Between a robot's wrist-pitch reducer and the housing of its last joint sits one flange. A finished drive inside that housing fixes the screw pattern. Datum: the reducer's output ring face, z toward the last housing.

- Last housing at z = 9.5: 22 mm pilot bore; M5 x 16 screws with 1 mm washers through 6.5 mm of metal. Four on a 58 mm circle at ±69° and ±97°, two on a 76 mm circle at ±9°. 3 mm dowel at 0° on the 58 mm circle.
- Output ring: 60 mm across, to be centred; sixteen M3 threads on a 54 mm circle from 0°. An O-ring inside 49 mm keeps its grease in.
- Fixed housing, 96 mm across, and screw heads end at z = −3.5.
- Cable tube: 11.84 mm press seat, z = 7.5 to 13.5; 16 mm collar, z = 6.5 to 7.5. Shaft seal 22 x 3 mm from z = 1; 16 mm shaft to z = 5.5.
- 8 mm gauge pin at 90° marks zero.
- 54 N m peak. 400 a year.

Two screw patterns compete for the same ring of metal. Four M5 and the dowel sit on a 58 mm circle, the reducer's M3 on 54 mm. The M5 pattern is fixed, so the M3 give way. I use eight of the sixteen threads, at ±22.5°, ±45°, ±112.5° and ±157.5°. Those at 0°, 67.5° and 90° would run into the dowel or the M5. The M3 heads sink 3.5 mm, 0.5 mm below the face, so the housing sits flat.

The M5 threads lie outside the O-ring and can go right through. Each screw reaches 16 − 1 − 6.5 = 8.5 mm in, and the flange is 9.5 mm thick over the output ring, so the tips stay 1 mm short of it.

The flange is turned from 6061-T6 bar, 96 mm across, 1 mm clear of the fixed housing. A 21.94 mm boss, 4 mm high, centres the last housing and completes the cable tube's seat. A 0.6 mm rim groove takes the gauge pin.

The model, in FreeCAD:

```python
"""Wrist output flange.

Here z = 0 is the reducer's seat, and z runs away from the last housing: the output ring's face
lies at z = -26.5 and the last housing's at z = -36, so the brief's z is -26.5 less the z used here.
Angles run the other way round too: the zero groove, at 90 degrees in the brief, is at 270 here.
"""

import math
import FreeCAD as App
import Part
from FreeCAD import Vector

CLEAR = {3: 3.4, 4: 4.5, 5: 5.5, 6: 6.6, 8: 9, 10: 11, 12: 14}
COUNTERBORE = {3: 6, 4: 8, 5: 10, 6: 11, 8: 14, 10: 20}
DOWEL_LENGTH = {3: 8, 4: 10, 8: 20}
LINK_PLAY = 0.06  # off a pilot between two links: it takes up the scatter of the dowel's distance
EDGE = 0.5  # lead-in chamfer, and the break on edges that a hand meets
JOINT_GAP = 1  # between a housing and its output flange
ZERO_PIN, ZERO_DEPTH, ZERO_LENGTH = 8, 0.6, 7  # at a joint's zero, a gauge pin lies in the grooves of housing and flange


def both_ways(*angles):
    return tuple(side * angle for side in (1, -1) for angle in angles)


def polar(pcd, angles):
    return [(pcd / 2 * math.cos(math.radians(a)), pcd / 2 * math.sin(math.radians(a))) for a in angles]


# Bolted face between two links: pilot, bolt circles and one dowel at 0 degrees
link_pilot, link_pcd, link_m, link_pin = 22, 58, 5, 3
link_bolts = polar(link_pcd, both_ways(69, 97)) + polar(76, both_ways(9))

TUBE_COLLAR = 1
NOSE_STAND = 1.5  # the rotor shaft ends this far beyond its nose seal
SPLINE_PILOT = 2

# Rotor shaft
nose = 16
nose_seal = (22, 3)  # outside, width
tube_end = (11.8, 6)  # diameter of both ends, length of the seat in the flange

# Drive
m = 3
length = 26.5
spline_d = 60
out_pcd = 54
out_t = 9.5  # output flange

seal_z = -length - 1 - nose_seal[1]
nose_z = seal_z - NOSE_STAND
face = -length - out_t
collar_z = nose_z - 1 - TUBE_COLLAR
boss_z = collar_z - tube_end[1]
pilot_z = SPLINE_PILOT - length

# Housing
front = -55  # output end of the barrel
out_d = 96  # of the output flange
seat = -32  # of the reducer
mark = 270  # angle of the zero groove
spline = both_ways(1, 2, 5, 7)  # the circular spline's threads that take a screw
spline_screws = polar(out_pcd, [22.5 * k for k in spline])
rim = front - seat - JOINT_GAP  # of the output flange, from the seat


def drill(d, z, spots, depth):
    """Cutters for like holes that go up from z."""
    return [Part.makeCylinder(d / 2, depth, Vector(x, y, z)) for x, y in spots]


def dowel_depth(d):
    return DOWEL_LENGTH[d] / 2 + 0.3


def dowel_holes(d, z, spots):
    """Blind on both sides of a joint, so that the dowel is shut in."""
    return drill(d, z, spots, dowel_depth(d)) + drill(d - 0.1, z, spots, dowel_depth(d) + 0.6)


def zero_spot(angle):
    """Where the gauge pin's axis lies: on one radius for both grooves, so a housing that is wider than its flange has the deeper one."""
    return polar(out_d + ZERO_PIN - 2 * ZERO_DEPTH, [angle])[0]


# Bores toward the reducer: tube seat, room for the tube's collar and the shaft's end, seal seat, pilot of the circular spline
tube_r = tube_end[0] / 2
nose_r = (nose + 2) / 2
seal_r = nose_seal[0] / 2
spline_r = spline_d / 2
skirt_r = (out_d - 4) / 2
inside = [
    (tube_r + EDGE, boss_z), (tube_r, boss_z + EDGE), (tube_r, collar_z - EDGE), (tube_r + EDGE, collar_z),
    (nose_r, collar_z), (nose_r, seal_z - EDGE), (nose_r + EDGE, seal_z),
    (seal_r, seal_z), (seal_r, -length - EDGE), (seal_r + EDGE, -length),
    (spline_r, -length), (spline_r, pilot_z - EDGE), (spline_r + EDGE, pilot_z),
    (skirt_r, pilot_z), (skirt_r + EDGE, rim),
]

pilot_r = (link_pilot - LINK_PLAY) / 2
out_r = out_d / 2
outside = [
    (out_r - EDGE, rim), (out_r, rim - EDGE), (out_r, face + EDGE), (out_r - EDGE, face),
    (pilot_r, face), (pilot_r, boss_z + EDGE), (pilot_r - EDGE, boss_z),
]

points = [Vector(r, 0, z) for r, z in inside + outside]
section = Part.Face(Part.makePolygon(points + points[:1]))
flange = section.revolve(Vector(0, 0, 0), Vector(0, 0, 1), 360)

# Zero groove
flange = flange.cut(Part.makeCylinder(ZERO_PIN / 2, ZERO_LENGTH, Vector(*zero_spot(mark), rim - ZERO_LENGTH)))

# Screws into the circular spline
head = face + m + 0.5
holes = drill(COUNTERBORE[m], face, spline_screws, head - face)
holes += drill(CLEAR[m], head, spline_screws, -length - head)

# Threads and dowel of the link
holes += drill(link_m, face, link_bolts, out_t + SPLINE_PILOT)
holes += dowel_holes(link_pin, face, polar(link_pcd, [0]))

for hole in holes:
    flange = flange.cut(hole)

result = flange.removeSplitter()
Part.show(result)
```
